Between the muzzle of an ice ball launcher and the guard tube below it there is a gap where the operator loads the ball. A fixed hood covers its back; you design the door for the front. The operator must see the ball with the door shut, and ice splinters must stay inside.

Origin: the line of fire, at the tube's top; x to the right, y rearwards. The hood is 122 mm wide outside and its edges end at y = 21. The hinge pin is upright at x = -66, y = 20, with hinges at heights 37 and 172. The latch is on the right at height 82 and holds with 20 N. Each fitting has two M4 screws, 22 mm apart, 14 mm from the y = 20 line. Barrels are up to 89 mm across, with plungers that stand 8 mm out of their sides, and muzzles 72 to 102 mm up. Round the tube's top, and flush with it, lies an octagonal collar, 116 mm across its flats, with one flat to the front. Above the barrels, from 222 up, the launcher has a neck 44 mm across. A valve flange begins at 256. The door opens 110 degrees. 20 a year.

Sight and splinters together point to polycarbonate, which does not shatter. A 3 mm sheet is routed with its holes, as a laser would char it, then dried so that it does not blister, and bent hot over a form into a U. That makes front and both sides one piece, with no joints to leak splinters.

The U is 122 mm wide, flush with the hood, and 80 mm deep from its front at y = -61 to y = 19, so 2 mm remain between the edges. It is 221 mm high, from 2 to 223 mm, which covers every muzzle by at least 121 mm and stays under the flange.

Inside, the sides are 58 mm from the line of fire, 5.5 mm clear of the widest barrel's plungers. Swinging open, the free edge passes 124 mm from the pin, while a plunger on the barrel's far side reaches 69 + 44.5 + 8 = 121.5 mm, so it clears by 2.5 mm.

The bends have 55 mm inside radius, gentle for the sheet and easy to see through. They run out to 3 x √2 + 55 = 59.2 mm from the line of fire, while the collar's slanting flats end at 58, so only 1 mm remains beside the collar. Bends of 30 mm would run out to 28 x √2 + 30 = 69.6 mm and leave a hole up to 12 mm wide below each. The sides stay flat from y = -3 to 19, so the hinges and the latch, with their screws at y = 6, sit flat. Holes of 4.5 mm take the hinges on the left and the latch on the right.

The door cannot close the top, which is open by 13 mm or more round the barrel. The launcher's designer is asked for a fixed cover of 3 mm polycarbonate over door and hood, clamped on the neck at height 225 and reaching 15 mm past the door's front and sides, to stop what flies up out of the tube. Until it is fitted, splinters can leave there, and the launcher must not fire. The door ends 2 mm below that cover. At 205 mm high it would end 18 mm below, and splinters thrown back by the cover could leave there. The hood's designer is asked for the same 221 mm, so that the hood ends at 223 too. Until it does, splinters can leave between hood and cover, and the launcher must not fire, even with the cover fitted.

The part in CadQuery (millimetres):

```python
"""Muzzle door. Here x points left, y up from the door's lower edge (2 mm above the tube's top), and z rearwards from the door's front (y = -61 in the brief)."""

import cadquery as cq

CLEARANCE = {3: 3.4, 4: 4.5, 5: 5.5, 6: 6.6, 8: 9}
MUZZLE_H = 221  # ends 2 below the fixed cover on the launcher's neck
MUZZLE_HALF = 61
MUZZLE_T = 3
DOOR_BEND = 55  # keeps close to the collar's slanting flats
DOOR_SPLIT = 20
DOOR_GAP = 1
HINGE_UP = (35, 170)
FITTING_OFF = 14
FITTING_SCREWS = 22
LATCH_UP = 80


def pair(span, middle=0):
    return middle - span / 2, middle + span / 2


def fitting_holes(body, side, ups, deep):
    """For hinges or the latch, in the leg of the hood or door on that side."""
    return (
        body.copyWorkplane(cq.Workplane("YZ", origin=(side * MUZZLE_HALF, 0, 0)))
        .pushPoints([(y, deep) for up in ups for y in pair(FITTING_SCREWS, up)])
        .circle(CLEARANCE[4] / 2)
        .cutBlind(-side * MUZZLE_T)
    )


DOOR_LEG = MUZZLE_HALF + DOOR_SPLIT - DOOR_GAP


def shroud(leg, r):
    """Clear sheet bent hot to a U: the door's front lies on z = 0, and y is up."""
    outer, inner = MUZZLE_HALF, MUZZLE_HALF - MUZZLE_T
    bend = r + MUZZLE_T
    return (
        cq.Workplane("XZ")
        .moveTo(-outer, leg)
        .lineTo(-outer, bend)
        .tangentArcPoint((-outer + bend, 0), relative=False)
        .lineTo(outer - bend, 0)
        .tangentArcPoint((outer, bend), relative=False)
        .lineTo(outer, leg)
        .lineTo(inner, leg)
        .lineTo(inner, bend)
        .tangentArcPoint((inner - r, MUZZLE_T), relative=False)
        .lineTo(-inner + r, MUZZLE_T)
        .tangentArcPoint((-inner, bend), relative=False)
        .lineTo(-inner, leg)
        .close()
        .extrude(-MUZZLE_H)
    )


result = shroud(DOOR_LEG, DOOR_BEND)
result = fitting_holes(result, 1, HINGE_UP, DOOR_LEG + DOOR_GAP - FITTING_OFF)
result = fitting_holes(result, -1, [LATCH_UP], DOOR_LEG + DOOR_GAP - FITTING_OFF)
```
